A wind-up toy has a moulded plastic key on each end of its winding arbor. This part finishes the end and keeps the key on. Distances are in mm outward from the key's outer face.

- The arbor is 2.5 square, 3.29 across its rounded corners. It ends at 5.0, and its last 0.5 is chamfered.
- The key has a round ABS boss, 5.55 in diameter and 2.9 long, with the square running through it. The boss must not split when the key is turned with 0.34 N m.
- The part should take some of that torque itself.
- It is the outermost point of the toy and may take a 20 N knock, downward or inward.
- It must end within 10 of the key's face to fit the box.
- Fingers touch it. It is fitted by hand press, once.
- 60,000 a year.

Turning the key tries to burst its plastic boss from inside, so the cap is a hoop as well as a cover. Its 5.4 mm recess is 0.15 mm smaller than the boss and squeezes it all round. The recess is 3 mm deep, 0.1 mm more than the boss, so the cap's rim seats on the key.

Beyond the recess, a reamed 3.2 mm bore is pressed on the arbor's corners, which bite into it. That holds the cap on and passes part of the torque through metal. The bore runs to 5 mm, where the arbor ends, and the 3 mm drill goes 0.5 mm further for clearance. That drill must be flat-bottomed: an ordinary 118° point is 0.9 mm long and would reach 6.4 mm, out through the end of the cap.

I turn it from brass C260, bought with a certificate for lead below 0.01%: it is soft enough for the steel corners to bite and stiff enough to hoop ABS with a 0.5 mm wall. The usual turning brass, C360, holds about 3% lead, some 300 times the 0.01% that the US allows in metal that a child can touch on a toy, and plating it would not do. Ordinary C260 may also hold more than 0.01%, hence the certificate. It makes longer chips than C360, so the cap takes longer to turn and costs more. The outside is 6.4 mm across and 6.2 mm long, and the end is crowned so that there is no sharp edge under a finger.

CAD program (CadQuery, mm):

```python
"""Key cap, turned from brass C260 with lead certified below 0.01%."""

import cadquery as cq

LEAD_IN = 0.2
CORNER_BORE = 3.2  # the corners of the arbor's square bite into this bore
CAP_D, CAP_LENGTH, CAP_CROWN, CAP_FLAT_D = 6.4, 6.2, 0.8, 3
CAP_RECESS_D, CAP_RECESS = 5.4, 3
CAP_REAM_DEPTH, CAP_DRILL, CAP_BORE_DEPTH = 5, 3, 5.5


def turned(profile):
    """A solid about Z through the corners (radius, z)."""
    return cq.Workplane("XZ").polyline(profile).close().revolve(360, (0, 0), (0, 1))


def cap_profile():
    """Pressed over the key's boss and on the square's corners, until it seats on the key."""
    r, recess, b, drilled = CAP_D / 2, CAP_RECESS_D / 2, CORNER_BORE / 2, CAP_DRILL / 2
    return [(recess, 0), (r - LEAD_IN, 0), (r, LEAD_IN), (r, CAP_LENGTH - CAP_CROWN), (CAP_FLAT_D / 2, CAP_LENGTH), (0, CAP_LENGTH),
            (0, CAP_BORE_DEPTH), (drilled, CAP_BORE_DEPTH), (drilled, CAP_REAM_DEPTH), (b, CAP_REAM_DEPTH), (b, CAP_RECESS), (recess, CAP_RECESS)]


result = turned(cap_profile())
```
